Two electric motors share one large gear on a vehicle's drive shaft. Each motor needs a small gear. Distances run from the motor's mounting face along its shaft.

1. The large gear is acetal: 60 teeth, module 1, 20° pressure angle. Its teeth lie from 5 to 13 mm, and its axis is 45 mm from the motor's.
2. The motor shaft is 5 mm thick and ends at 21 mm. From 6 mm on it has a flat, 2 mm from the axis.
3. A 3 mm mounting plate covers the motor's face; a wall stands at 26 mm. The round pocket about the gear is 35 mm wide.
4. Peak torque is 0.32 N m, at up to 6,660 rpm, in both directions.
5. It must come off the shaft with a hand tool. Two are needed a year.

A 45 mm centre distance with 60 teeth of module 1 leaves 30 teeth for this gear, and a ratio of 2:1. Its 32 mm tips fit the 35 mm pocket. The tooth force is small, 0.32 / 0.015 = 21 N. The partner is plastic, so I make this one in C45 steel, which also holds a thread well. It is turned, then hobbed.

The teeth are 8 mm wide, to match the large gear. Between them and the mounting plate only 2 mm are free, so the hub goes on the other side, toward the shaft's end. It is 16 mm thick and 8 mm long, and finishes flush with the shaft at 21 mm, 5 mm clear of the wall.

An M4 set screw in the middle of the hub bears on the shaft's flat and takes the torque both ways. The hub wall gives it 5.5 mm of thread, and one hexagon key removes the gear.

The model, in FreeCAD:

```python
"""Motor pinion."""

from math import acos, cos, pi, radians, sin, tan

import FreeCAD as App
import Part
from FreeCAD import Vector

PINION_TEETH = 30
SPUR_W = 8
BACKLASH = 0.1
X, Z = Vector(1, 0, 0), Vector(0, 0, 1)


def steps(start, *lands, edge=0.3):
    """The (radius, z) line of a turned surface from lands (diameter, end), with its outer corners chamfered."""
    line, z = [], start
    for k, (d, end) in enumerate(lands):
        r = d / 2
        before, after = lands[k - 1][0] / 2 if k else 0, lands[k + 1][0] / 2 if k + 1 < len(lands) else 0
        line += [(r - edge, z), (r, z + edge)] if r - before > edge > 0 else [(r, z)]
        line += [(r, end - edge), (r - edge, end)] if r - after > edge > 0 else [(r, end)]
        z = end
    return line


def bored(start, end, d, edge=0.3):
    """The (radius, z) line of a through bore with a lead-in at each mouth."""
    return [(d / 2 + edge, start), (d / 2, start + edge), (d / 2, end - edge), (d / 2 + edge, end)]


def turned(outside):
    """Revolves the section between a (radius, z) line and the z axis about z."""
    section = [(0, outside[0][1]), *outside, (0, outside[-1][1])]
    points = [Vector(r, 0, z) for r, z in section]
    face = Part.Face(Part.makePolygon(points + points[:1]))
    return face.revolve(Vector(0, 0, 0), Z, 360)


def tip_d(module, teeth):
    return round(module * teeth + 2 * module, 2)


def gear_face(module, teeth, backlash):
    """Involute teeth of 20 degrees, with one tooth on +x."""
    r = module * teeth / 2
    pressure = radians(20)
    base, root, tip = r * cos(pressure), r - 1.25 * module, tip_d(module, teeth) / 2
    low = max(base, root)
    involute = lambda angle: tan(angle) - angle
    half = lambda radius: pi / 2 / teeth - backlash / 2 / r + involute(pressure) - involute(acos(min(base / radius, 1)))
    polar = lambda radius, angle: Vector(radius * cos(angle), radius * sin(angle), 0)
    flank = [low + (tip - low) * f for f in (0, 0.2, 0.55, 1)]
    edges = []
    for k in range(teeth):
        mid, gap = 2 * pi * k / teeth, pi * (2 * k + 1) / teeth
        start, end = mid - half(low), mid + half(low)
        rising, falling = Part.BSplineCurve(), Part.BSplineCurve()
        rising.interpolate([polar(radius, mid - half(radius)) for radius in flank])
        falling.interpolate([polar(radius, mid + half(radius)) for radius in reversed(flank)])
        if low > root:
            edges.append(Part.makeLine(polar(root, start), polar(low, start)))
        edges.append(rising.toShape())
        edges.append(Part.Arc(polar(tip, mid - half(tip)), polar(tip, mid), polar(tip, mid + half(tip))).toShape())
        edges.append(falling.toShape())
        if low > root:
            edges.append(Part.makeLine(polar(low, end), polar(root, end)))
        edges.append(Part.Arc(polar(root, end), polar(root, gap), polar(root, 2 * gap - end)).toShape())
    return Part.Face(Part.Wire(edges))


def gear_teeth(module, teeth, start, width, backlash=BACKLASH):
    """A toothed disc."""
    face = gear_face(module, teeth, backlash)
    return face.translated(Vector(0, 0, start)).extrude(Vector(0, 0, width))


PINION_HUB, PINION_HUB_D = 8, 16
PINION_OUTSIDE = steps(-PINION_HUB, (PINION_HUB_D, 1))
PINION_BORE = bored(-PINION_HUB, SPUR_W, 5)


def make_motor_pinion():
    """z = 0 lies 13 mm from the motor's mounting face, and z runs toward the motor. A set screw bears on the flat of the motor's shaft."""
    teeth = gear_teeth(1, PINION_TEETH, 0, SPUR_W)
    pinion = turned(PINION_OUTSIDE).fuse(teeth).removeSplitter()
    pinion = pinion.cut(turned(PINION_BORE))
    set_screw = Part.makeCylinder(4 / 2, PINION_HUB_D / 2, Vector(0, 0, -PINION_HUB / 2), X)
    return pinion.cut(set_screw).removeSplitter()


result = make_motor_pinion()
Part.show(result)
```
